- Job: hold the radio aerials of a small underwater drone clear of the water when it floats up.
- Datum: centre of the flat seat on the hull; x forward, z up.
- Seat: streamlined outline from x -37 to +31, 24 mm thick. Two 4.5 mm holes at x ±20 let screws up from below. A 27 x 16 mm slot between them passes three aerial leads.
- Aerial: potted block, 24 x 8 x 44 mm, upright over the slot, with its underside at z 10. It goes in from below. A thin whip wire leaves its top and must come out near the mast's top.
- Volume: at most 85 mL, since the drone has only about 140 g of lift in fresh water to raise it and the hull's foot under it.
- Height: at most 90 mm.
- Load: a hand pulling sideways with 150 N at the tip.
- Fresh and sea water, sunlight, 20 m.
- 20 a year.

The mast must be slim, let radio through and survive a 150 N grab. Sintered nylon, painted, does this and forms the blind aerial pocket without a tool.

The section is a symmetric foil, 24 mm thick at the foot to match the seat, 21 to 22 mm above it, and about 24 mm again at the tip. At about 74 mm tall it displaces about 76 mL, under the 85 allowed. The pocket is 24.4 x 8.4 mm and runs to 66 mm, which leaves 12 mm over the aerial for the whip's joint. A 2.2 mm hole leads the whip out aft. At the foot the pocket widens to 27 x 16 mm, 14 mm deep, as a cup for potting round the leads.

Two 5 mm holes, 9.5 mm deep, take M4 inserts. A pull at the tip gives 150 × 74 = 11,100 N mm. Over a mean arm of about 9 mm that is some 600 N an insert, or 600 / (π × 5 × 8) = 5 MPa of shear round it.

The part in build123d (millimetres):

```python
"""Mast. The origin is the hull's: the centre of the seat lies at x 240, y 0, z 148."""

import math
from build123d import *

WALL = 4
PUSH = 0.2
MAST_X = 240
MAST_Z = 148
MAST_TOP = 222
MAST_ROWS = [(MAST_Z, 203, 271, 24), (162, 203, 267, 22), (184, 202, 265, 21), (206, 200, 264, 21), (MAST_TOP, 195, 266, 24)]
MAST_SCREWS, MAST_HOLE = (MAST_X - 20, MAST_X + 20), (27, 16)  # the slot passes the aerial's plugs
AERIAL = (24, 8, 44)
AERIAL_Z = 158
AERIAL_ROOM = 214
WHIP_Z = 210
WHIP_HOLE = 2.2
WHIP_ANGLE = 192
UP = (Align.CENTER, Align.CENTER, Align.MIN)
CUT = Mode.SUBTRACT
Z = Vector(0, 0, 1)


def polar(r, angle):
    return r * math.cos(math.radians(angle)), r * math.sin(math.radians(angle))


def facing(at, way, side=None):
    """A place whose z points along way, and whose x along side."""
    return Plane(origin=at, x_dir=side, z_dir=way).location


def rod(d, start, way, length, mode=Mode.ADD):
    """A round boss or hole."""
    with Locations(facing(start, way)):
        Cylinder(d / 2, length, rotation=(0, 0, 35), align=UP, mode=mode)


def foil(z, tail, nose, thick):
    """A symmetric four-digit NACA section with a blunt trailing edge."""
    half = lambda s: 5 * thick * (0.2969 * s ** 0.5 - 0.126 * s - 0.3516 * s ** 2 + 0.2843 * s ** 3 - 0.1036 * s ** 4) + 2.2 * s ** 2
    side = [(nose - (nose - tail) * s, half(s)) for s in (0.02, 0.08, 0.2, 0.4, 0.6, 0.8, 1)]
    with BuildSketch(Plane.XY.offset(z)) as section:
        with BuildLine():
            flank = Spline(*[(x, -y) for x, y in side[::-1]], (nose, 0), *side)
            Line(flank @ 1, flank @ 0)
        make_face()
    return section.sketch


with BuildPart() as mast:
    loft([foil(*row) for row in MAST_ROWS])
    with BuildSketch(Plane.XZ):  # the crown falls toward the trailing edge
        with BuildLine():
            crown = ThreePointArc((190, MAST_TOP - 8), (MAST_X, MAST_TOP - 0.5), (275, MAST_TOP - 1.5))
            Polyline(crown @ 1, (275, MAST_TOP + 5), (190, MAST_TOP + 5), crown @ 0)
        make_face()
    extrude(amount=20, both=True, mode=CUT)
    with Locations((MAST_X, 0, MAST_Z)):
        Box(AERIAL[0] + 2 * PUSH, AERIAL[1] + 2 * PUSH, AERIAL_ROOM - MAST_Z, align=UP, mode=CUT)
    with BuildSketch(Plane((MAST_X, 0, MAST_Z))):  # a cup for the potting round the leads
        SlotOverall(*MAST_HOLE)
    extrude(amount=AERIAL_Z + WALL - MAST_Z, mode=CUT)
    for x in MAST_SCREWS:
        rod(5, (x, 0, MAST_Z), Z, 9.5, CUT)
    rod(WHIP_HOLE, (MAST_X, 0, WHIP_Z), (*polar(1, WHIP_ANGLE), 0), 50, CUT)

result = mast.part
```
